On a warehouse cart the tray's rails run inboard of the pillars that carry them. This part bridges that offset at one pillar. Datum: centre of the pillar's top; x inboard, y along the cart, in mm.

- Pillar: hollow, 50 (x) x 184 (y), with M8 threads at x = 0, y = ±81. Its open end should be closed.
- Tray: its flat floor lies on this part and reaches from inboard out to x = 13.5. M6 bolts come down through the rail at x = 47, y = ±70, and nothing can be held from below.
- Load: 300 N of tray and carton at the bolts, doubled over floor joints.
- The outboard portion is open to hands.
- The cart's side lies at x = -33.
- Indoors; 200 needed yearly.

The bolts stand 22 mm beyond the pillar's inner face, so the part is a short, wide cantilever. At 600 N the bending is 600 x 22 = 13,200 N·mm. A plate 184 mm wide and 4 mm thick has a modulus of 491 mm³, which gives 27 MPa, low for 5052 aluminium. A flat plate is therefore enough, with no ribs or bends.

It measures 87 x 184 mm: flush with the pillar on three sides, which closes its end, and carried inboard past the bolts. Two 9 mm holes take the M8 screws. The M6 bolts run into nuts pressed into the plate, so nobody has to hold one from below.

It is laser cut, and since part of it lies open beside the tray, it is tumbled to take the edge off before powder coating.

The part in CadQuery (millimetres):

```python
"""Cap plate, drawn in its place on the cart: x points outboard from the cart's middle, z up from the floor, and the pillar's top is centred on (242, 0, 689)."""

import cadquery as cq

DECK_TOP = 400
DECK = 3
PLATE_TOP = DECK_TOP - DECK
PILLAR_X = 242
PILLAR_THICK = 50
PILLAR_LONG = 184
PILLAR_HIGH = 292
PILLAR_CORNER = 3
PORT_Y = 81
PILLAR_TOP = PLATE_TOP + PILLAR_HIGH
CAP, CAP_INNER = 4, 180
RAIL_X = 195
TRAY_BOLT_Y = 70
CLEAR = {3: 3.4, 4: 4.5, 5: 5.5, 6: 6.6, 8: 9}
CLINCH_HOLE = {3: 4.2, 4: 5.4, 5: 6.4, 6: 8.7}  # no sheet is tapped: each screw runs right through a hardened clinch nut, which bears more than the screw
SIDES = (1, -1)

CAP_SCREWS = [(PILLAR_X, s * PORT_Y) for s in SIDES]
TRAY_BOLTS = [(RAIL_X, s * TRAY_BOLT_Y) for s in SIDES]


def cap_plate():
    outer = PILLAR_X + PILLAR_THICK / 2
    return (
        cq.Workplane("XY", origin=((CAP_INNER + outer) / 2, 0, PILLAR_TOP))
        .rect(outer - CAP_INNER, PILLAR_LONG)
        .extrude(CAP)
        .edges("|Z")
        .fillet(PILLAR_CORNER)
        .faces(">Z")
        .workplane(origin=(0, 0, 0))
        .pushPoints(CAP_SCREWS)
        .hole(CLEAR[8])
        .pushPoints(TRAY_BOLTS)
        .hole(CLINCH_HOLE[6])
    )


result = cap_plate()
```
